An air-driven rehabilitation glove curls the thumb through a flexible strip on its back. This part is the cloth between strip and thumb.

Datum: x = 0 at the back of the strip's tip cap, x toward the fingertip.

- The thumb is 67 mm round; the finished stall is 24 mm wide outside.
- The strip, 16 mm wide and 19 mm at its pads, is bonded along the top with its whole underside. It bends between its pads.
- The root is sewn to the hand wrap. The last pad on the hand is centred at x = -63.9 and reaches 5.1 mm each way; the seam must not stiffen a bending length.
- A palm-side fingertip pocket joins both sides. Its seam starts 1.5 mm below the top at x = 17 and falls 14° toward the hand, as far as x = -20.
- The palm side behind the pocket stays open.
- Worn on skin, with sweat.
- 30,000 a year.

The cloth has to follow a bending thumb and feel soft, so I use 1.5 mm fabric-faced neoprene. It is cut flat on a steel-rule die and rolled over a finger form. One piece from root to tip leaves no cross seam under the strip's bending lengths.

Common neoprene holds thiourea accelerators, which sweat can carry to the skin and which can cause an allergy. So I order the cloth in a grade made without them, with a skin sensitisation test to ISO 10993-10. The pocket and the hand wrap lie on the same skin, so I ask their designers for the same grade.

- The root lies at x = -61.9, 2 mm ahead of the pad's middle. The seam is therefore under the pad, where nothing bends.
- The blank is about 79 mm long and 38 mm wide. Rolled to 6.5 mm outside radii, it comes 11 mm down each side and leaves the palm side open.
- The program draws the cloth as it is sewn to the pocket. Its top is then flat for only 24 - 2 x 6.5 = 11 mm. On a form of that shape the strip's edges would stand 0.5 mm clear of the cloth and the pads' edges 1.4 mm, and they would not bond. So I have the strip bonded over a second form, 21 mm wide and flat across 19 mm. The soft cloth meets the whole underside there, and its sides end about 1.7 mm higher. The pocket is already sewn on and rises with them, so the stall stays as large round.
- Toward the tip each edge rises at 14° to meet the pocket. The full 11 mm is reached at x = -21, just behind the pocket's end, so the pocket is sewn along its whole length.
- Corners are rounded by 2 mm at the root and 2.5 mm at the tip, so they don't lift.

The part in CadQuery (millimetres):

```python
"""Thumb back."""

from math import atan2, cos, pi, radians, sin, sqrt, tan
import cadquery as cq

SHORT = 4  # clips on thumb and little finger
PITCH, CLIP_L, FOLDS, END_FOLDS = 17.5, 7, 4, 3
GAP = PITCH - CLIP_L
FOLD_PITCH = GAP / FOLDS
END_GAP = END_FOLDS * FOLD_PITCH
CLOTH_T = 1.5  # fabric-faced neoprene, made without thiourea accelerators
WIDE = (12, 21, 6.5, 9.5, 38)
SKIRT = 11  # how far the back of a stall comes down the sides
ROOT_SEAM = 2  # a back is sewn on so far ahead of the last clip on the hand, under its pad, where the strip doesn't bend
NOSE_TO, SEAM_SLOPE = 17, 14
HEM_R, NOSE_R = 2, 2.5


def clip_xs(clips):
    """The middles of an actuator's clips."""
    return [END_GAP + CLIP_L / 2 + k * PITCH for k in range(clips)]


def cap_x(clips):
    """The back of its tip cap."""
    return clip_xs(clips)[-1] + CLIP_L / 2 + END_GAP


half_width, radius = WIDE[0], WIDE[2]
root = clip_xs(1)[-1] + ROOT_SEAM - cap_x(SHORT)
flat, shoulder = half_width - radius, pi / 2 * (radius - CLOTH_T / 2)
nose_length = (radius - CLOTH_T) / tan(radians(SEAM_SLOPE))  # over which the seam rises round the shoulder of the back
hem_x = NOSE_TO - (SKIRT - CLOTH_T) / tan(radians(SEAM_SLOPE))

# The rounded nose corner of the flat cloth, measured across from its middle
corner = flat + 0.3 * shoulder
slant = atan2(0.7 * shoulder, nose_length)
round_from = corner - NOSE_R * tan((pi / 2 - slant) / 2)
round_to = round_from + NOSE_R * cos(slant)


def front(s):
    """Where the flat cloth ends toward the fingertip, so far from its middle."""
    if s <= round_from:
        return NOSE_TO
    if s < round_to:
        return NOSE_TO - NOSE_R + sqrt(NOSE_R**2 - (s - round_from) ** 2)
    return NOSE_TO - (s - corner) / tan(slant)


def section(s):
    """Across the thickness of the cloth, where it is rolled round the shoulder."""
    angle = (s - flat) / shoulder * pi / 2
    (y0, z0), (y1, z1) = [(flat + r * sin(angle), r * cos(angle) - radius) for r in (radius, radius - CLOTH_T)]
    x = front(s)
    return cq.Wire.makePolygon([cq.Vector(*p) for p in [(root, y0, z0), (x, y0, z0), (x, y1, z1), (root, y1, z1)]], close=True)


# As sewn. The strip is then bonded on over a form that is flat across its pads, 19 mm
top = cq.Workplane("XY").box(NOSE_TO - root, 2 * flat, CLOTH_T, centered=False).translate((root, -flat, -CLOTH_T))

side = (
    cq.Workplane("XZ", origin=(0, half_width, 0))
    .polyline([(root, -radius), (root, -SKIRT), (hem_x, -SKIRT), (NOSE_TO - nose_length, -radius)])
    .close()
    .extrude(CLOTH_T)
    .edges("|Y")
    .edges("<X and <Z")
    .fillet(HEM_R)
)

stops = [flat, round_from, round_to, flat + shoulder]
half = [side.val()]
for s0, s1 in zip(stops, stops[1:]):
    half.append(cq.Solid.makeLoft([section(s0 + (s1 - s0) * k / 4) for k in range(5)]))

back = top.val().fuse(*half, *[piece.mirror("XZ") for piece in half], glue=True, tol=1e-3).clean()

result = cq.Workplane(obj=back)
```
